- Fixed part of a drone's rotor motor: it holds bearings and stator and joins them to the arm.
- Datum: rotor axis, z up from the seat in the arm, a pocket 21.2 across with a 0.4 corner radius and a 1.7 floor.
- Three M2 x 4 screws come up through that floor on a 12 circle, at 0, 120 and 240°.
- Two bearings, 2 x 5 x 2.5, at z 0 to 2.5 and 6.6 to 9.1. A 2 mm shaft runs through.
- Stator: bore 6.64, outside 18, core z 4.1 to 8.1, windings down to 2.8. It is bonded on.
- The turning magnet ring, 21 inside and 22.5 outside, starts at z 2.7; the bell's spokes start at 9.6.
- Three 0.9 wires leave downward at 180°, 6.4 from the axis, in a grommet for a 3.8 hole.
- 36 N mm, 2.2 N of thrust, 11,300 rpm. Outdoors. 80,000 a year.

At 11,300 rpm the two bearings must be in line, so their seats are bored in one chucking. That makes this a turned part. Aluminium 6061 is light, carries heat away from the stator and takes M2 threads.

The foot is a disc 21 mm across and 2.4 mm thick. It fills the pocket, stays 0.3 mm under the magnet ring and gives the screws 2.3 mm of thread. The motor's torque loads each screw with only 36 / (3 x 6) = 2 N. A small chamfer clears the pocket's corner.

An 8 mm shoulder rises to z 4.1 and carries the stator's core, which keeps the windings 0.4 mm off the foot. Above it a 6.6 mm tube fits the stator's bore and leaves 0.8 mm of wall round the upper bearing. The seats are 4.99 mm for a light press, and a 4.2 mm bore between them stops the outer rings. The wire hole sits between two screws.

The model, in CadQuery:

```python
"""Motor base."""

import cadquery as cq

BASE_D, BASE_T, TUBE_D, TUBE_TOP, SHOULDER_D = 21.0, 2.4, 6.6, 9.1, 8.0
BASE_EDGE = 0.3
SEAT_LEAD = 0.2
STATOR_Z = 4.1
BEARING, BEARING_STOP_D, BEARING_PRESS = (2.0, 5.0, 2.5), 4.2, 0.01  # MR52ZZ
MOTOR_PCD = 12.0
MOTOR_THREAD = 2.0
LEAD_HOLE_R = 6.4
LEAD_HOLE_D = 3.8

bore, stop, width = (BEARING[1] - BEARING_PRESS) / 2, BEARING_STOP_D / 2, BEARING[2]
base = (
    cq.Workplane("XZ")
    .polyline([
        (bore + SEAT_LEAD, 0), (BASE_D / 2 - BASE_EDGE, 0), (BASE_D / 2, BASE_EDGE), (BASE_D / 2, BASE_T), (SHOULDER_D / 2, BASE_T),
        (SHOULDER_D / 2, STATOR_Z), (TUBE_D / 2, STATOR_Z), (TUBE_D / 2, TUBE_TOP - BASE_EDGE), (TUBE_D / 2 - BASE_EDGE, TUBE_TOP),
        (bore + SEAT_LEAD, TUBE_TOP), (bore, TUBE_TOP - SEAT_LEAD), (bore, TUBE_TOP - width), (stop, TUBE_TOP - width), (stop, width),
        (bore, width), (bore, SEAT_LEAD),
    ])
    .close()
    .revolve(360, (0, 0), (0, 1))
)
base = base.cut(
    cq.Workplane("XY").polarArray(MOTOR_PCD / 2, 0, 360, 3).circle(MOTOR_THREAD / 2).extrude(BASE_T)
)
base = base.cut(
    cq.Workplane("XY").center(-LEAD_HOLE_R, 0).circle(LEAD_HOLE_D / 2).extrude(BASE_T)
)

result = base
```
